When a cartridge gun is loaded, its plunger rod runs back about 240 mm over the drill, towards the user. The bare steel end needs covering so that it doesn't scratch or jab. The end is a 10 mm trapezoidal thread with a 2 mm pitch and two flats 7 mm apart, and is greasy at times. With the plunger fully forward, only 13 mm of the rod stands out behind a steel plate, and the cover must not touch that plate. It has to stay on through daily use on building sites, and go on by hand at the end of assembly. Volume is 20,000 a year.

Soft material does both jobs here: it blunts the end, and it can stretch over the thread and hold without glue or a screw. I mould the cap in TPE.

The hole copies the rod's flatted section but is 0.4 mm smaller, 9.6 mm across and 6.6 mm over the flats, so that the TPE swells into the thread's grooves. It is 11 mm deep, which leaves 2 mm between the cap's mouth and the plate when the plunger is fully forward.

Outside, the cap is 14 mm across with flats 11 mm apart at the mouth. That gives an even wall of about 2 mm all round, which stretches and cools evenly. Behind the rod's end, 5 mm of solid material takes a knock, and the nose is rounded to 6 mm. The mould parts at the mouth, and the flats have 1 degree of draft.

The model, in FreeCAD:

```python
"""Tail cap. Its mouth is z = 0."""

import math

import FreeCAD as App
import Part
from FreeCAD import Vector

DRAFT = 1
ROD_D = 10
ROD_AF = 7
CAP_D, CAP_AF, CAP_L = 14, 11, 16
CAP_GRIP, CAP_TIGHT = 11, 0.4  # it swells into the thread


def flatted(d, across, length):
    slab = Part.makeBox(2 * d, across, length, Vector(-d, -across / 2, 0))
    return Part.makeCylinder(d / 2, length).common(slab)


foot = CAP_AF / 2
top = foot - CAP_L * math.tan(math.radians(DRAFT))
outline = Part.makePolygon([
    Vector(-CAP_D, -foot, 0),
    Vector(-CAP_D, foot, 0),
    Vector(-CAP_D, top, CAP_L),
    Vector(-CAP_D, -top, CAP_L),
    Vector(-CAP_D, -foot, 0),
])
blank = Part.Face(outline).extrude(Vector(2 * CAP_D, 0, 0))
bore = flatted(ROD_D - CAP_TIGHT, ROD_AF - CAP_TIGHT, CAP_GRIP)

cap = Part.makeCylinder(CAP_D / 2, CAP_L)
rim = [e for e in cap.Edges if e.BoundBox.ZMin > CAP_L - 0.1]
cap = cap.makeFillet(CAP_D / 2 - 1, rim).common(blank).cut(bore)

result = cap
Part.show(result)
```
